A duck-shaped pet toy needs a pair of webbed feet that steady it while a pet presses its tail pedal, and that end the pedal's stroke. With x measured from the dome's axis towards the beak and heights from the floor, the pedal's 7 mm post lands at x -136, height 18.6, on the centre line, with up to 133 N. The body's floor, its inside about 3.6 mm high, ends in front of the heel at x -72 and has two holes for 2.6 mm tapping screws at x -61, 8 mm either side. Behind the floor the body stands over the feet back to about x -113, 0.8 mm above their domed top. Two soft pads, 36 mm across with a brim 1.5 mm thick and a 2 mm web at heights 4 to 6 with a 5.4 mm hole in it, go under x -115, 50 mm either side, each held by a 2.6 mm screw and a washer 12 mm across. Indoor use, 100,000 a year, no wider than 160 mm.

The post's 133 N has to reach the floor without bending a thin shell. I mould the feet in ABS as an open-bottomed shell, 2 mm thick, with a flat domed top. Ribs 1 mm thick run under the landing place, one along the centre and one across at x -137.

At x -144 a hollow stub hangs to 0.3 mm above the floor. Once pads and shell give that much, it shares the load with the pads: at most about 133 × 21 / 29 = 96 N, or 5 MPa on its ring.

A hollow tongue, 29 mm wide, reaches forward over the body's floor and carries two screw bosses. Each pad has a screw boss that ends at height 4 and, round it, a ring at 5.8, so its web is squeezed by 0.2 mm and no more. A low panel and fourteen paw prints decorate the top, and everything draws straight up and down.

The part in CadQuery (millimetres):

```python
"""Feet."""

import math
import cadquery as cq

WALL = 2.0  # of the shell
THIN = 1.5  # of the tongue
DRAFT, FINE_DRAFT = 1.0, 0.6  # on walls; on ribs, bosses and bores
LEAD_IN = 0.3
SCREW_PILOT = 2.1
SCREW_BOSS = 5.4
FEET_Z, HEEL_X, FEET_EDGE, HEEL_EDGE, PANEL_H = 1.5, -72, 7.5, 2.5, 0.6
FEET_PLAN = [(-155.5, 0, 8), (-160, 14, 20), (-152, 42, 18), (-138, 49.5, 12), (-130, 72, 18), (-99, 67, 32), (-60, 37, 0)]  # x, y, corner radius
FEET_PANEL = [(-146, 0, 4), (-149, 12, 8), (-142, 30, 12), (-132, 36, 8), (-126, 55, 11), (-108, 51, 25), (-78, 19, 0)]
INSTEP_X, INSTEP_Z, INSTEP_R = -136, 18, 470  # the top is a flat dome
PRINTS = [(-143, 5), (-127, 7), (-137, 17), (-120, 20), (-130, 29), (-113, 31), (-122, 41)]  # raised paw prints
PRINT_D, PRINT_H, PRINT_TOE_D, PRINT_TOE_R, PRINT_TOES = 3, 0.5, 1.7, 1.8, (120, 180, 240)
TONGUE_X = -54
TONGUE_W = 29
TONGUE_Z = (3.65, 12.5)
TONGUE_SCREW = (-61, 8)
FEET_RIBS_X, FEET_RIB = (-137, -115), 1
PAD_AT = (-115, 50)
PAD_SOCKET_D, PAD_WEB_Z, PAD_SQUEEZE = 24, (4, 6), 0.2
PAD_WASHER = (3.2, 12, 0.8)  # penny washer M3
STUB_X, STUB_D, STUB_Z = -144, 7, 0.3  # a stub that meets the floor under a heavy paw
THROUGH = 70  # a length that passes right through a piece


def tan(degrees):
    return math.tan(math.radians(degrees))


def polar(r, degrees, centre=(0, 0)):
    return centre[0] + r * math.cos(math.radians(degrees)), centre[1] + r * math.sin(math.radians(degrees))


def post(base, length, d, draft):
    """A round boss or hole, d across at its base. Draft narrows it along the way up."""
    return cq.Solid.makeCone(d / 2, d / 2 - length * tan(draft), length, cq.Vector(*base))


def bar(base, length, wide, high, draft):
    """A rib or slot along Z, wide in X and high in Y at its base. Draft narrows it along the way up."""
    less = 2 * length * tan(draft)
    return (
        cq.Workplane("XY", origin=base)
        .rect(wide, high)
        .workplane(offset=length)
        .rect(wide - less, high - less)
        .loft(ruled=True)
    )


def lead_in(base, d):
    """The chamfer at the mouth of a bore."""
    return post(base, 2 * LEAD_IN, d + 2 * LEAD_IN, 45)


def cut_pilot(body, base, length):
    """The cored hole in which a tapping screw forms its thread."""
    return body.cut(post(base, length, SCREW_PILOT + 0.05, FINE_DRAFT)).cut(lead_in(base, SCREW_PILOT))


def outline(corners, inset=0.0):
    """A profile through corners (x, y, radius), drawn in by inset."""
    face = cq.Face.makeFromWires(cq.Wire.makePolygon([cq.Vector(x, y, 0) for x, y, _ in corners], close=True))
    for x, y, radius in corners:
        if radius:
            corner = cq.Vector(x, y, 0)
            vertex = min(face.Vertices(), key=lambda v: (v.Center() - corner).Length)
            face = face.fillet2D(radius, [vertex])
    wire = face.outerWire()
    if inset:
        wire = wire.offset2D(-inset, "intersection")[0]
    return cq.Workplane("XY").newObject([wire]).toPending()


def both_sides(half):
    """The corners of a plan that is symmetric about X."""
    return [(x, -y, r) for x, y, r in half] + [c for c in reversed(half) if c[1]]


def instep(lift):
    """All that lies under the domed top of the feet."""
    block = cq.Workplane("XY", origin=(INSTEP_X, 0, 0)).box(3 * THROUGH, 3 * THROUGH, THROUGH)
    return cq.Workplane("XZ", origin=(INSTEP_X, 0, INSTEP_Z - INSTEP_R)).sphere(INSTEP_R + lift).intersect(block)


def feet_skin(inset):
    heel = cq.Plane(origin=(HEEL_X - inset, 0, FEET_Z), xDir=(0, 1, 0), normal=(-1, 0, -tan(DRAFT)))
    skin = (
        outline(both_sides(FEET_PLAN), inset)
        .extrude(INSTEP_Z, taper=2 * DRAFT)
        .translate((0, 0, FEET_Z))
        .intersect(instep(-inset))
        .faces("%SPHERE")
        .edges()
        .filter(lambda e: e.Center().x < HEEL_X)
        .fillet(FEET_EDGE - inset)
        .intersect(cq.Workplane(heel).rect(3 * THROUGH, 3 * THROUGH).extrude(3 * THROUGH))
    )
    if not inset:
        skin = skin.faces(">X").edges().filter(lambda e: e.Center().z > FEET_Z + 0.1).fillet(HEEL_EDGE)
    return skin


def tongue(inset):
    rear = HEEL_X - 2 * WALL
    return bar(((rear + TONGUE_X - inset) / 2, 0, TONGUE_Z[0]), TONGUE_Z[1] - inset - TONGUE_Z[0], TONGUE_X - inset - rear, TONGUE_W - 2 * inset, DRAFT)


inside = feet_skin(0.7 * WALL)

panel = (
    outline(both_sides(FEET_PANEL))
    .extrude(INSTEP_Z + WALL)
    .intersect(instep(PANEL_H))
    .cut(instep(-WALL / 2))
)

paws = [(x, side * y) for x, y in PRINTS for side in (-1, 1)]
prints = (
    cq.Workplane("XY")
    .pushPoints(paws)
    .circle(PRINT_D / 2)
    .extrude(INSTEP_Z + WALL)
    .pushPoints([polar(PRINT_TOE_R, angle, paw) for paw in paws for angle in PRINT_TOES])
    .circle(PRINT_TOE_D / 2)
    .extrude(INSTEP_Z + WALL)
    .intersect(instep(PANEL_H + PRINT_H))
    .cut(instep(0))
)

# ribs and a stub under the pedal's stop, and for each pad a socket, a screw boss and a ring that backs its web
ribs = bar((INSTEP_X, 0, FEET_Z + 1), INSTEP_Z, 2 * THROUGH, FEET_RIB, -FINE_DRAFT)
for x in FEET_RIBS_X:
    ribs = ribs.union(bar((x, 0, FEET_Z + 1), INSTEP_Z, FEET_RIB, 2 * PAD_AT[1], -FINE_DRAFT))
for side in (-1, 1):
    mouth = (PAD_AT[0], side * PAD_AT[1], FEET_Z)
    ring, boss = (*mouth[:2], PAD_WEB_Z[1] - PAD_SQUEEZE), (*mouth[:2], PAD_WEB_Z[0])
    ribs = (
        ribs.union(post(mouth, INSTEP_Z, PAD_SOCKET_D + 2 * FEET_RIB, -DRAFT))
        .cut(post(mouth, INSTEP_Z, PAD_SOCKET_D, DRAFT))
        .union(post(ring, INSTEP_Z, PAD_WASHER[1], -DRAFT))
        .cut(post(ring, INSTEP_Z, PAD_WASHER[1] - 2 * FEET_RIB, DRAFT))
        .union(post(boss, INSTEP_Z, SCREW_BOSS, -FINE_DRAFT))
    )
    ribs = cut_pilot(ribs, boss, INSTEP_Z)
ribs = (
    ribs.intersect(inside)
    .union(post((STUB_X, 0, STUB_Z), INSTEP_Z, STUB_D, -DRAFT))
    .cut(post((STUB_X, 0, STUB_Z), INSTEP_Z, STUB_D - 2 * FEET_RIB, DRAFT))
    .intersect(instep(-0.6 * WALL))
)

# the tongue that is screwed to the body's floor
tab = tongue(0).cut(tongue(THIN)).cut(inside)
for side in (-1, 1):
    base = (TONGUE_SCREW[0], side * TONGUE_SCREW[1], TONGUE_Z[0])
    tab = tab.union(post(base, TONGUE_Z[1] - TONGUE_Z[0] - THIN / 2, SCREW_BOSS, -FINE_DRAFT))
    tab = cut_pilot(tab, base, TONGUE_Z[1] - TONGUE_Z[0] - THIN)

part = feet_skin(0).cut(feet_skin(WALL))
for feature in (panel, prints, ribs, tab):
    part = part.union(feature)

result = part
```
